Three leads and a hose pass through a drone arm's folding hinge in one piece. We need something that holds them there and keeps spray out of the joint.

Datum: on the arm's axis, level with the hinge pin; x runs outward. The pin lies 36 mm to the side that the arm folds to. The fixed half has a 42 mm bore up to x -11.5, then 32 mm. A spigot fills the larger bore up to x -13 and is itself bored 32 mm. On the folding side the fixed half stops at x -6. The moving half starts at x 2 there, with a 30 mm bore and a 2 mm chamfer. With the arm open, that slot must be shut.

On a 6 mm radius lie: signal lead 4 mm at 0° (the folding side), power 5 mm at 90° and 270°, hose 6 mm at 180°. A coil in the arm pulls on them at every fold, up to 141°. 2,000 a year.

One piece of EPDM can grip, seal and give way when the arm swings, and it stands water and outdoor use. It is pressed from a slug, with four pins forming the ways for the leads.

A flange 1.5 mm thick and 41 mm across fills the slot between spigot and shoulder, so the boot is held without screws. Behind it a hub, 22 mm across and 10 mm long, leaves room in the 32 mm bore for a hose clamp. The clamp squeezes the rubber onto the leads and takes the coil's pull. Each way is 0.2 mm smaller than its lead, and the solid rubber round them is 14 mm long.

In front a cuff 32.4 mm across presses lightly into the 32 mm bore, with a 2.2 mm wall. Opposite the folding side it runs on to x 16. On the folding side it ends at x 3.2: just far enough to press into the chamfer of the moving half, and short enough to let go when the arm folds.

CAD program (CadQuery, mm):

```python
"""Hinge boot. Rubber. It is threaded on the arm's leads before their plugs are soldered, and a clamp on its hub takes the spiral's pull. The cuff's lip presses into the sleeve's mouth."""

from math import cos, radians, sin
import cadquery as cq

BLOCK_R = 244
BLOCK_L = 34
SPIGOT_D, SPIGOT_L, SPIGOT_SEAT, LEAD_BORE = 42, 27, 28.5, 32  # the hinge boot's flange lies between the spigot's end and its seat
HINGE_R = 318
ROOT_D = 52
ROOT_BACK = BLOCK_R + BLOCK_L - HINGE_R
STRANDS, STRAND_R = {"signal": (0, 4), "minus": (90, 5), "hose": (180, 6), "plus": (270, 5)}, 6  # angle from the way that the arm folds, and diameter
BOOT_HUB, BOOT_FACE, BOOT_WALL, BOOT_LIP, BOOT_END, BOOT_GRIP = (22, 10), -9, 2.2, 3.2, 16, 0.2
FACE_FILLET = 2


def polar(radius, angle):
    return radius * cos(radians(angle)), radius * sin(radians(angle))


BOOT_FLANGE = (ROOT_BACK + SPIGOT_L, ROOT_BACK + SPIGOT_SEAT)
BOOT_BACK = BOOT_FLANGE[0] - BOOT_HUB[1]

(back, front), hub, cuff, flange = BOOT_FLANGE, BOOT_HUB[0] / 2, LEAD_BORE / 2 + BOOT_GRIP, SPIGOT_D / 2 - 0.5
bore = cuff - BOOT_WALL

boot = (
    cq.Workplane("XY")
    .moveTo(BOOT_BACK, 0)
    .lineTo(BOOT_BACK, hub)
    .lineTo(back, hub)
    .lineTo(back, flange)
    .lineTo(front, flange)
    .lineTo(front, cuff)
    .lineTo(BOOT_END, cuff)
    .lineTo(BOOT_END, bore)
    .lineTo(BOOT_FACE + FACE_FILLET, bore)
    .tangentArcPoint((BOOT_FACE, bore - FACE_FILLET), relative=False)
    .lineTo(BOOT_FACE, 0)
    .close()
    .revolve(360, (0, 0), (1, 0))
)

# above the lip, the cuff is open on the side to which the arm folds
boot = boot.cut(
    cq.Workplane("XY")
    .box(BOOT_END - BOOT_LIP, ROOT_D, 2 * ROOT_D, centered=(False, False, True))
    .translate((BOOT_LIP, 0, 0))
)

for angle, d in STRANDS.values():
    boot = boot.cut(
        cq.Workplane("YZ", origin=(BOOT_BACK, 0, 0))
        .moveTo(*polar(STRAND_R, angle))
        .circle((d - BOOT_GRIP) / 2)
        .extrude(BOOT_END - BOOT_BACK)
    )

result = boot
```
